Two steel rods run along the outside of an acid pump and link its ends. Each needs an enclosure against splashes and fumes, which also carries its guide bushes. 1,200 a year.

Datum: the middle of the pump, on the rod's axis.
- Rod: 12 mm, sliding ±10 mm, up to 120 cycles a minute.
- Bushes: one at each end, 17.08 mm outside, 8 mm long, pressed in. They are PTFE, so they must not be able to creep inward.
- Housings: inner faces at ±135 mm, with round seats of 20.3 mm diameter reaching to ±146 mm.
- Seals: O-rings 20 x 1.5 in the seats, in grooves centred at ±140 mm. They are in place before the enclosure is pushed in.
- The housings draw together by up to 0.4 mm as the pump ages. The enclosure must not take the clamping load.

A drawn aluminium tube, 20 mm outside and 16 mm inside, fits the seats and clears the rod by 2 mm all round. It is turned at the ends only, and coated against the fumes.

Length decides whether it carries load. The seats are 292 mm apart at their floors, so the tube is 290.5 mm long. The 1.5 mm of play outlasts the 0.4 mm of settling. Pushed fully to one side, the tube still enters the other seat by 9.5 mm and passes its O-ring.

Each end is bored to 17 mm for 8 mm, which holds the bush by a 0.08 mm press. The step down to 16 mm stops it creeping inward, and 1.5 mm of wall remains round it, thinning to 1 mm at the tip.

Outside, the last 1.5 mm taper from 20 to 19 mm, so the tube slides into the O-ring without cutting it.

The part in build123d (millimetres):

```python
"""Guard tube."""

from build123d import *

FLANGE_AT = 135
GUARD_D = 20
GUARD_BORE = 16
GUARD_SEAT_L = 11
ROD_BUSH_D = 17
ROD_BUSH_L = 8
END_PLAY = 1.5  # the tube stays free of the clamping load as the housings draw together
GUARD_L = 2 * (FLANGE_AT + GUARD_SEAT_L) - END_PLAY
GUARD_END = [(GUARD_D - 1, GUARD_L / 2), (GUARD_D, GUARD_L / 2 - 1.5)]


def turned(outline, mode=Mode.ADD):
    """Revolves a closed outline of (diameter, z) about z."""
    with BuildSketch(Plane.XZ) as section:
        Polygon(*[(d / 2, z) for d, z in outline], align=None)
    revolve(section.sketch, Axis.Z, mode=mode)


def rounds(d, z0, z1, at=((0, 0),), bore=0, plane=Plane.XY, mode=Mode.ADD):
    """Cylinders, or rings with a bore, from z0 to z1 above a plane."""
    with BuildSketch(plane.offset(z0)) as circles:
        with Locations(*at):
            Circle(d / 2)
            if bore:
                Circle(bore / 2, mode=Mode.SUBTRACT)
    extrude(circles.sketch, z1 - z0, dir=plane.z_dir, mode=mode)


def holes(d, z0, z1, at=((0, 0),), bore=0, plane=Plane.XY):
    """Round holes, or ring grooves with a bore."""
    rounds(d, z0, z1, at, bore, plane, Mode.SUBTRACT)


with BuildPart() as tube:
    turned([*GUARD_END, (GUARD_D, 0), (GUARD_BORE, 0), (GUARD_BORE, GUARD_L / 2)])
    holes(ROD_BUSH_D, GUARD_L / 2 - ROD_BUSH_L, GUARD_L / 2)
    mirror(about=Plane.XY)

result = tube.part
```
